The belt guard on a chopper is held shut by a spring-loaded pin that the farmer draws back by hand. Design the pin, including what the hand holds.

Datum: midway between the two legs of its bracket, on the pin's axis. The legs are 68 mm apart inside, 3.4 mm thick, with 12.6 mm holes. At rest the nose must stand at least 35 mm out of the front leg to hold the guard. Drawn back 40 mm, it must be inside that leg's outer face.

A 4 mm cross pin, 45 mm long, goes through the latch pin 32 mm ahead of the datum. It takes the spring's thrust, stops against the front leg, and rests in a notch when the latch is drawn back and turned by 78° to park it. The handhold should then point outward from the machine; at rest it lies nearly along the side. The spring gives 27 N when drawn. Rain, dust, gloves. 120 a year.

A single bent bar gives nose, shaft and handhold with no joint. I use 12 mm bright mild steel S235, bent, cross drilled and zinc plated against rust in the bracket's holes.

The nose is 76 mm ahead of the datum. It stands 38.6 mm out of the front leg at rest, and ends 1.4 mm inside the leg's outer face when drawn back 40 mm. A 1 mm chamfer leads it into the guard.

Behind the rear leg the bar turns square through an 18 mm radius, one and a half diameters, which bends without cracking. The bend starts about 15 mm behind the leg. The handhold reaches 88 mm from the pin's axis, enough for a gloved hand.

The 4 mm cross hole is square to the handhold, so the hand shows which way the cross pin lies.

A pull far out on the handhold tilts the pin in its holes. When dry it may need about 75 N, and is best pulled near the bend.

The model, in FreeCAD:

```python
"""Latch pin."""

import math

import FreeCAD as App
import Part
from FreeCAD import Vector

ROD_D = 12
ROD_CHAMFER = 1
LATCH_GAP = 68
LATCH_NOSE = 76
LATCH_HEEL = -70
LATCH_GRIP = 88
LATCH_BEND = 18
LATCH_CROSS = 4
LATCH_CROSS_AT = (LATCH_GAP - LATCH_CROSS) / 2

nose = Vector(LATCH_NOSE, 0, 0)
bend_start = Vector(LATCH_HEEL + LATCH_BEND, 0, 0)
bend_end = Vector(LATCH_HEEL, LATCH_BEND, 0)
grip = Vector(LATCH_HEEL, LATCH_GRIP, 0)
bend_inset = LATCH_BEND * (1 - math.sqrt(0.5))
bend_mid = Vector(LATCH_HEEL + bend_inset, bend_inset, 0)

path = Part.Wire([
    Part.LineSegment(nose, bend_start).toShape(),
    Part.Arc(bend_start, bend_mid, bend_end).toShape(),
    Part.LineSegment(bend_end, grip).toShape(),
])

cross_at = Vector(LATCH_CROSS_AT, 0, 0)
cross_hole = [
    Part.makeCylinder(LATCH_CROSS / 2, ROD_D, cross_at, Vector(0, 0, 1)),
    Part.makeCylinder(LATCH_CROSS / 2, ROD_D, cross_at, Vector(0, 0, -1)),
]

profile = Part.Wire([Part.Circle(nose, Vector(1, 0, 0), ROD_D / 2).toShape()])
pin = path.makePipeShell([profile], True, False)
end_edges = [
    edge
    for face in pin.Faces
    if isinstance(face.Surface, Part.Plane)
    for edge in face.Edges
]
pin = pin.makeChamfer(ROD_CHAMFER, end_edges)
for half in cross_hole:
    pin = pin.cut(half)

result = pin
Part.show(result)
```
